A child colours this butterfly wing with pens and clicks it into a holder on a walking toy, which flaps it 75 times a minute.

Datum: the hinge line, u outward from it, v up along it.

- The holder grips the wing from v = 0.5 to 17.5 between staggered fingers that leave a gap of 0.5 mm and reach out to u = 3.2.
- Its back wall stands at u = −1.4.
- A half-round barb, 2.8 mm across, clicks into the wing: the inner half of a disc centred at u = 3.2, v = 9.
- Below the holder the toy's body reaches out to u = 7.
- The hinge is 5 mm from the toy's middle, and the span of two wings may not pass 125 mm.
- Area to colour: at least 90 × 45 mm, white, on either face.
- The drive is weak, so keep the wing light.
- Left and right should be the same piece; 200,000 a year.

A gap of 0.5 mm and a weak drive both point to sheet. I use white PET with a matt, ink-absorbing coating on both faces. It is 0.4 mm thick with the coating, which leaves 0.1 mm to slide in, and is springy enough to click over the barb. Plain PET would fail at the colouring: the ink of a child's water-based felt pens beads on it and wipes off. Moulding is out: even from a gate in the middle, plastic would have to flow well over 100 times the wall.

A steel-rule die cuts the outline and the 3 mm hole in one stroke, so hole and root edge always agree. The straight root edge sits at u = −1.3, just off the holder's back wall.

The wing is 106 mm high and 52 mm wide, which gives a span of about 112 mm. Its lower lobe swings outward to about u = 8.6 beside the body and clears it by some 1.5 mm. Being flat, the same piece turned over makes the other wing. Scallops along the outer edge give it a butterfly's outline.

The part in CadQuery (millimetres):

```python
"""Wing."""

import cadquery as cq

WING_T = 0.4  # PET sheet, with the ink-absorbing coating on both faces
WING = [
    [(-1.3, 44), (-0.9, 50.5), (2, 56), (11, 63), (21.5, 69.5), (35, 75.7), (46.3, 80)],
    [(46.3, 80), (50.3, 78.7), (48.8, 73.5)],
    [(48.8, 73.5), (50.5, 69.8), (47.3, 66.5)],
    [(47.3, 66.5), (48.7, 63.6), (47.3, 60.8)],
    [(47.3, 60.8), (47.9, 57.2), (45.5, 54)],
    [(45.5, 54), (47, 43.5), (42, 31.5), (30.5, 21.6)],
    [(30.5, 21.6), (38, 20.6), (40.5, 15), (38.2, 6)],
    [(38.2, 6), (37.3, -1), (30.8, -10.2)],
    [(30.8, -10.2), (31.6, -11.7), (34.2, -13), (33, -17), (30.5, -19), (28.3, -17.6), (25, -17), (20, -20)],
    [(20, -20), (13, -25.4), (9, -21), (9.3, -12), (6.5, -3.5), (3.6, 0.5)],  # clears the abdomen
]
SEAT_Z = (0.5, 17.5)
WING_HOLE_D, WING_HOLE_X = 3, 3.2

wing = cq.Workplane("XY").workplane(offset=-WING_T / 2).moveTo(*WING[0][0])
for run in WING:
    if len(run) == 3:
        wing = wing.threePointArc(run[1], run[2])
    else:
        wing = wing.spline(run[1:], includeCurrent=True)

result = (
    wing.lineTo(WING[0][0][0], SEAT_Z[0])
    .close()
    .moveTo(WING_HOLE_X, sum(SEAT_Z) / 2)
    .circle(WING_HOLE_D / 2)
    .extrude(WING_T)
)
```
